The foot of a 10 kg collaborative arm joins the arm's first joint to a bench. Heights are from the bench's face.

- Bench plate: four M8 threads on a 182 mm circle, and two 5 mm pins on the same circle, midway between threads, one round and one diamond. The arm must return to its place after removal.
- Joint flange: 137.94 mm across, end face at 32. It has twelve radial M5 threads and one 4 mm pin hole at height 39, the pin hole midway between two threads and opposite the connector box.
- The turning shoulder begins at 48. A silicone band, 152.2 mm bore and 16 mm wide, is stretched by 1.8 mm over the screws, just below the gap.
- Connector box: midway between two of the bench plate's threads, a quarter turn from either pin, flat face 74 mm from the axis, up to height 30.5. Its cable opening is 30 x 16 mm, centred at 15.5, with a seal round it. Three M4 screws, seen from outside, to the right of the centre line and up: (-22, 5), (22, 5), (-22, 26).
- A loop of wires and a plug lie inside.
- Tilting moment 350 N m.
- Dusty air, IP54.
- Three hundred a year.

Nearly every interface here is round, so the base is turned from 6061-T6 as a cup 47 mm high. Castings would need the same seats cut again.

The 205 mm foot is 12 mm thick. The tilt is hardest on a bolt when it lies along two opposite ones: 350 / 0.182 = 1.9 kN, little for M8. Two reamed 5 mm holes fix the arm's position.

The upper 15 mm is bored to 138 mm for the joint's flange, which rests on a ledge at 32. Twelve countersunk holes and a pin hole pass through the 8 mm wall. Outside, it is turned down to 154 mm, so that the band lies in a recess. Below, the hollow is 130 mm wide, which leaves room for the wire loop, over a 3 mm floor that keeps dust out.

One milled flat, 74 mm from the axis, seats the connector box. A 30 x 16 mm slot through it leads the cable in, and its three M4 threads are blind. Paint finishes the outside, except the flat, which stays bare to carry the earth across.

The model, in OpenSCAD:

```openscad
// Base.

$fn = 96;
eps = 0.01;

SHOULDER_HEIGHT = 152.5;
SHOULDER_AT = 104.5;
SEAM = 1;  // gap between two links
EDGE = 0.4;  // lead-in chamfer
SUNK = 0.4;  // countersunk heads lie this far under a round face
PITCH_M4 = 0.7;
CLEARANCE_M5 = 5.5;
CLEARANCE_M8 = 9;
SUNK_HEAD = 2.24;  // ISO 10642: head over thread
SEAM_PIN_D = 4;
SEAM_PIN_ANGLE = 180;

seam_m = 5;
count = 12;
flange_d = 138;
spigot = 15;
band_d = 154;
z_radial = -SEAM - spigot / 2 - 0.5;

BAND_RECESS = 2;
PORT_LEDGE = 4;
BASE_HEIGHT = SHOULDER_HEIGHT - SHOULDER_AT - SEAM;
FOOT_D = 205;
FOOT_THICK = 12;
FOOT_PCD = 182;
FOOT_PIN = 5;
BASE_FLAT = 74;
BASE_FLOOR = 3;
BOX_LENGTH = 48;
BOX_SCREW = 55;
BOX_PASSAGE = [30, 16];
BOX_AXIS_Z = 15.5;
BOX_SCREW_PLACES = [[-22, 5], [22, 5], [-22, 26]];  // y, z: the last two lie across the seal's middle; a cable socket on the connector box takes the fourth corner

band_width = spigot + 1;
band = BASE_HEIGHT - band_width;
seam_z = BASE_HEIGHT + SEAM + z_radial;
seam_depth = (band_d - flange_d) / 2 + 0.5;
over = 0.3;  // radial cutters start this far outside the round face


// How deep a hole is tapped for a screw of that length through that grip.
function thread_depth(length, grip, pitch) = ceil(2 * (length - grip + 1.5 * pitch)) / 2;


// A hole down from the origin, open at the top.
module drill(d, depth, above = eps) {
    translate([0, 0, -depth])
        cylinder(d = d, h = depth + above);
}

// A blind thread with the hole under it.
module tap(thread, pitch, depth) {
    drill(thread, depth);
    drill(thread - pitch, depth + 2 * pitch);
}

module countersunk(thread, clearance, depth) {
    mouth = SUNK_HEAD * thread / 2 + SUNK + over;
    drill(clearance, depth, over);
    translate([0, 0, over - (mouth - 1)])
        cylinder(r1 = 1, r2 = mouth, h = mouth - 1);
}

// A place on the round face of the band, with z pointing out of the material.
module on_band(angle) {
    rotate([0, 0, angle])
        translate([band_d / 2, 0, seam_z])
            rotate([0, 90, 0])
                children();
}

// The ring of countersunk holes by which a link is screwed to an output flange.
module seam_holes() {
    for (k = [0 : count - 1])
        on_band(180 / count + 360 * k / count)
            countersunk(seam_m, CLEARANCE_M5, seam_depth);
}

// The hole, between two of those screws, for the pin that clocks a link on its flange.
module seam_pin() {
    on_band(SEAM_PIN_ANGLE)
        drill(SEAM_PIN_D, seam_depth, over);
}

module foot_bolts() {
    for (a = [45 : 90 : 315])
        rotate([0, 0, a])
            translate([FOOT_PCD / 2, 0, -eps])
                cylinder(d = CLEARANCE_M8, h = FOOT_THICK + 2 * eps);
}

module foot_pins() {
    for (a = [90, 270])
        rotate([0, 0, a])
            translate([FOOT_PCD / 2, 0, -eps])
                cylinder(d = FOOT_PIN, h = FOOT_THICK + 2 * eps);
}

module base() {
    r = band_d / 2 + BAND_RECESS;
    floor_z = BASE_HEIGHT - spigot;
    ledge = flange_d / 2 - PORT_LEDGE;
    rotate_extrude($fn = 360)
        polygon([
            [0, 0],
            [FOOT_D / 2 - EDGE, 0], [FOOT_D / 2, EDGE],
            [FOOT_D / 2, FOOT_THICK - 3], [FOOT_D / 2 - 3, FOOT_THICK],
            [r + 4, FOOT_THICK], [r, FOOT_THICK + 6],
            [r, band - EDGE], [r - EDGE, band],
            [band_d / 2, band],
            [band_d / 2, BASE_HEIGHT - EDGE], [band_d / 2 - EDGE, BASE_HEIGHT],
            [flange_d / 2 + EDGE, BASE_HEIGHT], [flange_d / 2, BASE_HEIGHT - EDGE],
            [flange_d / 2, floor_z],
            [ledge + EDGE, floor_z], [ledge, floor_z - EDGE],
            [ledge, BASE_FLOOR], [0, BASE_FLOOR]
        ]);
}

// The flat for the connector box, under the band.
module box_flat() {
    translate([BASE_FLAT, -FOOT_D / 2, -eps])
        cube([FOOT_D, FOOT_D, band + eps]);
}

module box_passage() {
    translate([BASE_FLAT - 16, 0, BOX_AXIS_Z])
        rotate([90, 0, 90])
            linear_extrude(16 + eps)
                hull()
                    for (side = [-1, 1])
                        translate([side * (BOX_PASSAGE[0] - BOX_PASSAGE[1]) / 2, 0])
                            circle(d = BOX_PASSAGE[1]);
}

module box_taps() {
    for (place = BOX_SCREW_PLACES)
        translate([BASE_FLAT, place[0], place[1]])
            rotate([0, 90, 0])
                tap(4, PITCH_M4, thread_depth(BOX_SCREW, BOX_LENGTH, PITCH_M4));
}


difference() {
    base();
    foot_bolts();
    foot_pins();
    seam_holes();
    seam_pin();
    box_flat();
    box_passage();
    box_taps();
}
```
